Once a servo motor's stator is wound, each slot holds the sides of two coils, of different phases, with a channel of 2.3 mm left between them. A part must keep those phases apart and close the slot toward the rotor, so that no wire can reach the bore. It slides in endwise. The core is 50.75 mm long; the slot runs from a 2.3 mm mouth at 18.8 mm from the axis to a floor at 35.8 mm, and is lined with 0.25 mm film that also folds in behind the mouth. The coils begin at 21.2 mm, and a board lies 12.5 mm beyond one end of the core. The motor runs at 460 V with cut-outs at 150 °C, and resin is poured in last. Twelve go into each motor, 120,000 a year.

Two jobs at right angles, closing and parting, make a T. I mould it in PPS-GF40, which stands 150 °C and is stiff enough to be pushed through a slot 51 mm long.

- The head rests on the folded lips of the film and fills the space in front of the coils, so it can't drop into the bore.
- The web is 1 mm thick. In the 2.3 mm channel that leaves 0.65 on each side for uneven turns and for resin.
- It reaches to 35.4 mm from the axis, almost to the lined floor, so that no turn can cross behind it.
- At 60.75 mm it stands 5 mm out at both ends, where the coils still lie side by side, and well short of the board.
- The web's outer corners are cut back by 2 mm to find their way in.
- The mould parts through the web, with the gate on one end of it, where the stub stands free. On the long edge, 0.1 mm from the film, a stub would scrape it all the way in.

CAD program (CadQuery, mm):

```python
"""Slot wedge."""

import cadquery as cq
from math import cos, radians, sin

TEETH = 12
SHEET = 0.35
SHEETS = 145
STACK_L = SHEET * SHEETS
PITCH = 360 / TEETH
BORE_D = 37.6
TOOTH_W = 6
TIP_R = 20.8
SLOT_R = 35.8
SLOT_MOUTH = 2.3
LINER_T = 0.25
LINER_PLAY = 0.05
LINER_LIP = 1.4
LINED = LINER_PLAY + LINER_T
WEDGE_L, WEDGE_T, WEDGE_PLAY = STACK_L + 10, 1, 0.05
COIL_FROM = 21.2


def both_halves(half):
    return [*half, *[(u, -v) for u, v in reversed(half)]]


def flank(along, off=0.0):
    """A point on a tooth's flank, or off it into the slot, in the slot's own frame."""
    half, w = radians(PITCH / 2), TOOTH_W / 2 + off
    return along * cos(half) + w * sin(half), along * sin(half) - w * cos(half)


def tip_slope(back, off=0.0):
    """A point on the slope behind a tooth's tip, so far back from the flank, or off the slope into the slot."""
    corner = cq.Vector(*flank(TIP_R))
    way = (cq.Vector(*MOUTH_CORNER) - corner).normalized()
    point = corner + way * back + cq.Vector(-way.y, way.x) * off
    return point.x, point.y


MOUTH_CORNER = (BORE_D / 2 + 1, SLOT_MOUTH / 2)


def make_slot_wedge():
    """Its head shuts the slot on the liner's lips, and its web parts the two phases in the channel between the coils. It lies along y."""
    web, end = WEDGE_T / 2, SLOT_R - LINED - 2 * WEDGE_PLAY
    root = (COIL_FROM - WEDGE_PLAY - web * sin(radians(PITCH / 2))) / cos(radians(PITCH / 2))
    head = [tip_slope(LINER_LIP, LINED), tip_slope(0.5, LINED), flank(COIL_FROM - WEDGE_PLAY, 2 * LINED)]
    return (
        cq.Workplane("XZ")
        .polyline(both_halves([*head, (root, web), (end, web)]))
        .close()
        .extrude(WEDGE_L / 2, both=True)
        # where the web meets the head
        .edges("|Y")
        .edges(">>X[-2]")
        .fillet(0.3)
        # the web's outer ends
        .faces(">X")
        .edges("|Z")
        .chamfer(2)
    )


result = make_slot_wedge()
```
